Steel targets for proximity switches have to clamp anywhere along a bar, so that the operator can set the stroke to the slab. Each target block is held by two of these parts, one at the bar's upper edge and one at the lower. A machine has four targets: 480 parts a year.

Datum: the bar's centre line.
- Bar: 25 high and 6 thick, on a 12 mm high spacer that holds it 7 mm off the wall.
- Target block: 102 wide, 64 high, in front of the bar, with a 5.5 deep groove that takes the bar.
- Two M6 screws per part come through the block at 40 mm either side of its middle, 23 mm from the centre line.
- The screws must be reachable from the front only, with no loose nuts behind.
- Load: the 0.65 kg block, with vibration, in spray.

The part has to reach behind the bar and pull it into the block's groove. A flat strip of S235 does that: 102 x 24 x 6, laser cut, tapped and zinc plated against the spray.

Thickness comes from the 7 mm gap behind the bar. Six millimetres slide in with 1 mm to spare and still give the M6 screws one diameter of thread, so no nut is needed where no spanner reaches.

The strip lies from 8 to 32 mm off the centre line. That puts 4.5 mm of it behind the bar's edge and leaves 2 mm to the spacer, while its outer edge is flush with the block. Since the groove is 0.5 mm shallower than the bar, the screws squeeze the bar before strip and block touch. Slackening them a turn frees the target to slide.

The model, in build123d:

```python
"""Dog jaw."""

from build123d import *

UP = (0, 0, 1)


def row(pitch, count):
    """Evenly spaced places about zero."""
    return [(k - (count - 1) / 2) * pitch for k in range(count)]


def grid(xs, ys):
    return [(x, y) for x in xs for y in ys]


DOG_L = 102
DOG_H = 64
DOG_HOLES = grid(row(80, 2), row(46, 2))
DOG_JAW_H = 24
DOG_JAW_T = 6


def facing(points, way):
    """Places at the points, each with its z along way."""
    return [Location(Plane(origin=p, z_dir=way)) for p in points]


def drill(d, points, way, depth):
    """Plain holes into the face that looks along way."""
    with Locations(*facing(points, way)):
        Cylinder(d / 2, depth, align=(Align.CENTER, Align.CENTER, Align.MAX), mode=Mode.SUBTRACT)


with BuildPart() as jaw:
    with BuildSketch():
        with Locations((0, DOG_H / 2)):
            Rectangle(DOG_L, DOG_JAW_H, align=(Align.CENTER, Align.MAX))
    extrude(amount=-DOG_JAW_T)
    drill(6, [(x, y, 0) for x, y in DOG_HOLES if y > 0], UP, DOG_JAW_T)

result = jaw.part
```
